A pinion on a gearbox drives a rack, and its backlash is set by moving the gearbox's seat toward or away from the rack. Design the piece that sets this distance. It goes between the edge of a carriage plate and a lip on the seat. The faces overlap over 220 mm in height and 28 mm in depth, and are nominally 2 mm apart. Two M8 screws cross the gap, 13 mm from the rear edge, 45 and 175 mm above the lower end.

Backlash must end up between 0.02 and 0.05 mm; it changes by about 0.77 of any change in distance. The fitter measures the backlash and corrects the thickness to suit. The teeth push the seat away with up to 850 N. Eighty a year.

Backlash may vary by 0.03 mm, which is 0.03 / 0.77 = 0.04 mm of distance. No stack of machined parts holds that, so this piece is ground to suit at assembly. It starts 2.3 mm thick, enough to be held flat on a magnetic chuck. The nominal gap is 2 mm, and grinding only takes off: a piece that started at 2 mm couldn't help where the pinion sits too close to the rack and the gap must be wider, as in about half of all carriages. At 2.3 mm it has 0.3 mm to lose down to the nominal gap.

It fills the whole overlap, 220 × 28 mm, so that the lip is clamped flat and can't tilt the pinion.

The two screw openings are slots 9 mm wide that run out through the front edge.

S235 sheet, 3 mm thick to leave enough for the 2.3 mm, is laser-cut, then ground on its faces. It is blackened, not painted, since a coat of paint is as thick as the whole tolerance.

The part in CadQuery (millimetres):

```python
"""Seat shim, lying flat: x runs up the piece from 100 mm above its lower end, y forward from its rear edge, z through its thickness from the middle."""

import cadquery as cq

CLEAR = {4: 4.5, 5: 5.5, 6: 6.6, 8: 9, 10: 11, 12: 13.5, 16: 17.5, 24: 26}  # clearance holes, ISO 273
FIT_SHIM = 2.3  # before it is ground to suit: the nominal gap of 2, and 0.3 to lose
PLATE_T = 30
EDGE_X = -PLATE_T / 2
SEAT_Z = (-100, 120)
SEAT_LIP_X = -28
SIDE_SCREWS = (-55, 75)

along = SEAT_Z
width = -SEAT_LIP_X
screws = [(z, EDGE_X - SEAT_LIP_X) for z in SIDE_SCREWS]
screw = 8

slots = (
    cq.Workplane("XY")
    .pushPoints([(x, y + width / 2) for x, y in screws])
    .slot2D(width + CLEAR[screw], CLEAR[screw], 90)
    .extrude(FIT_SHIM, both=True)
)

shim = (
    cq.Workplane("XY", origin=(along[0], 0, 0))
    .box(along[1] - along[0], width, FIT_SHIM, centered=(False, False, True))
    .cut(slots)
)

result = shim
```
